This rocker tells a walking robot that its heel has landed. It hangs in the foot between two rails whose inner faces are 146 mm apart. Positions are from the leg's axis and the tray's top.

- It turns on two 4.9 mm journals, 15 mm ahead and 16 mm down. Their collars stand 1.8 mm off the rails.
- The sole is an arc of 260 mm radius, centred 9 mm ahead and 230 mm up. At rest the feeler is turned 4° out of it.
- It must respond to either rail landing first, at leg angles of 8 to 21°.
- A 4 mm guide screw stands 22 mm behind, with a 6.5 mm spring that presses down with 4 N. The screw's head stops the feeler 9 mm down; shims under the screw's shoulder set this height, so that the switch just clicks.
- A switch lever, 55 mm ahead and 16.6 mm down, is held up at rest and trips after dropping 0.3 mm.
- The floor must never load the switch.
- Two a year.

Since either rail may land first, I join two runners by a web, so that lifting one turns both. It is a single U of 2 mm 5052 sheet, laser-cut and folded, 142 mm wide over the runners. That leaves 0.2 mm to each pivot's collar.

The pivot lies between heel and switch. When the floor lifts the heel, the tail drops away from the switch lever, so a hard landing can't crush it. The tail's arm is 40 mm, so 0.3 mm is reached after less than half a degree.

Toward the heel the lower edge is cut to the sole's arc as it lies when pressed in, and ends 85 mm behind the leg, which covers 21°. With the spring 37 mm from the pivot and the heel 100 mm, the floor needs only 4 × 37 / 100 = 1.5 N there. In a landing at 8° it presses on an arm of 57 mm, and needs 4 × 37 / 57 = 2.6 N.

The web is 20 mm wide, its top 7 mm down. A 6 × 4.4 mm slot lets it rock about the guide screw.

The part in build123d (millimetres):

```python
"""Feeler."""

import math
from functools import cache
from build123d import *

SIDES = LEFT, RIGHT = -1, 1
TUBE = 25
LEAD = 0.5
HUB_SCREWS = (-30, 22)
LEG_L = 665
TRAY_DEPTH = 635
FOOT_W = 150
SOLE_X = -9
SOLE_R = 260
FOOT_T, FOOT_BEND = 2, 2  # the sheet's thickness and inside bend radius
SOLE_CENTRE = SOLE_R - (LEG_L - TRAY_DEPTH)
FEELER_PIVOT, FEELER_OUT = (-15, -16), 4  # at rest it is turned this far out of the sole: 6 mm at the heel
FEELER_Y, FEELER_TOP, FEELER_WEB, FEELER_END, FEELER_TAIL = 71, -7, 20, 85, -57
FEELER_BOSS, FEELER_SLOPE, TAIL_H, FEELER_HOLE, FEELER_SLOT = 6, 11, 3.5, 5, (6, 4.4)
SWITCH_AT = (-60, -10.5)
SWITCH_HINGE, SWITCH_REACH, SWITCH_LEVER = (-5.4, 5.3), 10.8, (0.3, 3.2)
SWITCH_HELD = 3.5
ABOUT = Rot(0, 0, 180)
TO_Y = {LEFT: Rot(90, 0, 0), RIGHT: ABOUT * Rot(90, 0, 0)}  # turn z to that side, and y up
HANG = (Align.CENTER, Align.CENTER, Align.MAX)


def sin(degrees):
    return math.sin(math.radians(degrees))


def cos(degrees):
    return math.cos(math.radians(degrees))


def side(z, x=0, width=TUBE, way=LEFT):
    """A hole's mouth on the left or right, width / 2 from the middle; its z points outward."""
    return Pos(x, way * width / 2, z) * TO_Y[way]


def hole(d, depth, *mouths, lead=0):
    with Locations(*mouths):
        Cylinder(d / 2, depth, align=HANG, mode=Mode.SUBTRACT)
        if lead:
            Cone(d / 2, d / 2 + lead, lead, align=HANG, mode=Mode.SUBTRACT)


RUNNER_TOP = FEELER_TOP - FOOT_T - FOOT_BEND


@cache
def runner_outline():
    """In x and z. Pressed in, its edge is the sole's arc from 8 to 21 degrees; ahead of the pivot, its tail holds the switch's lever."""
    (x, z), tail = FEELER_PIVOT, SWITCH_AT[1] - SWITCH_HINGE[1] - SWITCH_REACH * sin(SWITCH_HELD) - SWITCH_LEVER[0] / 2
    keel = (FEELER_END, z - FEELER_BOSS - (FEELER_END - x) * sin(FEELER_SLOPE) / cos(FEELER_SLOPE))
    with BuildSketch() as runner:
        Polygon((FEELER_TAIL, tail), (FEELER_TAIL, tail - TAIL_H), (x, z - FEELER_BOSS), keel, (FEELER_END, RUNNER_TOP), (x - FEELER_BOSS, RUNNER_TOP), (x - 2 * FEELER_BOSS, tail), align=None)
        with Locations(Pos(x, z) * Rot(0, 0, -FEELER_OUT) * Pos(SOLE_X - x, SOLE_CENTRE - z)):
            Circle(SOLE_R, mode=Mode.INTERSECT)
        fillet(runner.vertices().group_by(Axis.X)[-1].sort_by(Axis.Y)[0], FOOT_T)
    return runner.sketch


@cache
def make_feeler():
    """Whichever rail lands first, the floor lifts its runner and the tail lets go of the switch, which so never bears a load."""
    flat, middle = FEELER_Y - FOOT_T - FOOT_BEND, HUB_SCREWS[1]
    with BuildPart() as feeler:
        with BuildSketch(Plane.YZ.offset(middle)):
            with Locations((0, RUNNER_TOP)):
                SlotCenterToCenter(2 * flat, 2 * (FOOT_T + FOOT_BEND))
                SlotCenterToCenter(2 * flat, 2 * FOOT_BEND, mode=Mode.SUBTRACT)
                Rectangle(FOOT_W, FOOT_W, align=(Align.CENTER, Align.MIN), mode=Mode.INTERSECT)
        extrude(amount=FEELER_WEB / 2, both=True)
        with BuildSketch(*[Plane.XZ.offset(s * (FEELER_Y - FOOT_T / 2)) for s in SIDES]):
            add(runner_outline())
        extrude(amount=FOOT_T / 2, both=True)
        with BuildSketch(Plane.XY.offset(FEELER_TOP)):
            with Locations((middle + LEAD, 0)):
                SlotOverall(*FEELER_SLOT)
        extrude(amount=-FOOT_T, mode=Mode.SUBTRACT)
        hole(FEELER_HOLE, FOOT_W, side(FEELER_PIVOT[1], FEELER_PIVOT[0], FOOT_W))
    return feeler.part


result = make_feeler()
```
